- Turns the lift screw that sets the gap between wafer and mask in steps of 2 µm or finer. The screw lifts 1 mm a turn; the motor makes 200 steps a turn.
- Drive: a stainless pinion of 20 teeth, module 0.8, 20° pressure angle, on an axis 32 mm away. Stalled, the motor gives 0.42 N·m.
- Heights count downward from the underside of the screw's lower ball bearing. The pinion's teeth lie at 8 to 16 mm.
- The screw's journal is 8 mm across. It has a flat, 3.5 mm from the axis, centred at 19.5 mm. A lock nut at 24 mm pushes the wheel up against the bearing's inner ring, which is 12.5 mm outside.
- Room: radius 26 mm, from 5 to 27 mm down. Above that, a fixed plate leaves a hole of 18 mm.
- Speed: 180 rpm at most. Cleanroom grease.
- 40 a year.

Driven directly, the screw would move 5 µm a step. The 32 mm centre distance and the 20-tooth pinion call for 60 teeth, and 5 µm / 3 = 1.67 µm.

I take brass, which hobs cleanly and runs well on a stainless pinion. The rim is 6 mm wide, from 9 to 15 mm down, so the pinion overlaps it by 1 mm on each side and small height errors cost no contact. At stall the teeth see 420 N·mm / 8 mm = 53 N.

Each tooth is 0.1 mm thinner than nominal, so the pair can't bind. With the same on the pinion, 0.2 mm of play on a 151 mm pitch circle costs 1.3 µm of lift on reversal.

A 12 mm collar rises through the fixed plate and presses on the bearing's inner ring alone. Below the rim, an 18 mm hub gives 5 mm of wall for an M3 set screw on the journal's flat.

The blank is turned and its bore reamed before hobbing.

CAD program (CadQuery, mm):

```python
"""Lift wheel."""

import math
import cadquery as cq

SIDES = (-1, 1)

BEARING_608 = (8, 22, 7)
GEAR_MODULE = 0.8
WHEEL_TEETH = 60
BACKLASH = 0.1
WHEEL_Z = (-15, -9)
WHEEL_FOOT = -24
GRUB_Z = -19.5
WHEEL_HUB = 18
WHEEL_SHAFT = 12
WHEEL_GRUB = 3  # M3 set screw
EDGE = 0.3


def gear_teeth(teeth, between, first):
    """Involute teeth of 20 degrees; first is the direction of one tooth."""
    pitch = GEAR_MODULE * teeth / 2
    base, root, tip = pitch * math.cos(math.radians(20)), pitch - 1.25 * GEAR_MODULE, pitch + GEAR_MODULE
    involute = lambda r: math.tan(math.acos(min(base / r, 1))) - math.acos(min(base / r, 1))
    half = lambda r: (math.pi * GEAR_MODULE / 2 - BACKLASH) / (2 * pitch) + involute(pitch) - involute(r)
    radii = [root + (tip - root) * k / 5 for k in range(6)]
    middles = [math.radians(first) + 2 * math.pi * k / teeth for k in range(teeth)]
    flanks = [[(r * math.cos(a + side * half(r)), r * math.sin(a + side * half(r))) for r in radii[::-side]] for a in middles for side in SIDES]
    outline = cq.Workplane("XY", origin=(0, 0, between[0])).moveTo(*flanks[0][0])
    for flank, following in zip(flanks, flanks[1:] + flanks[:1]):
        outline = outline.spline(flank[1:], includeCurrent=True).lineTo(*following[0])
    return outline.close().extrude(between[1] - between[0])


# hub and shaft, both ends chamfered
body = (
    cq.Workplane("XZ")
    .polyline([
        (0, WHEEL_FOOT),
        (WHEEL_HUB / 2 - EDGE, WHEEL_FOOT),
        (WHEEL_HUB / 2, WHEEL_FOOT + EDGE),
        (WHEEL_HUB / 2, WHEEL_Z[0]),
        (WHEEL_SHAFT / 2, WHEEL_Z[0]),
        (WHEEL_SHAFT / 2, -EDGE),
        (WHEEL_SHAFT / 2 - EDGE, 0),
        (0, 0),
    ])
    .close()
    .revolve(360, (0, 0, 0), (0, 1, 0))
)

bore = cq.Workplane("XY").circle(BEARING_608[0] / 2).extrude(-30)
grub_hole = cq.Workplane("YZ", origin=(0, 0, GRUB_Z)).circle(WHEEL_GRUB / 2).extrude(WHEEL_HUB)

wheel = body.union(gear_teeth(WHEEL_TEETH, WHEEL_Z, 90)).cut(bore).cut(grub_hole)

result = wheel
```
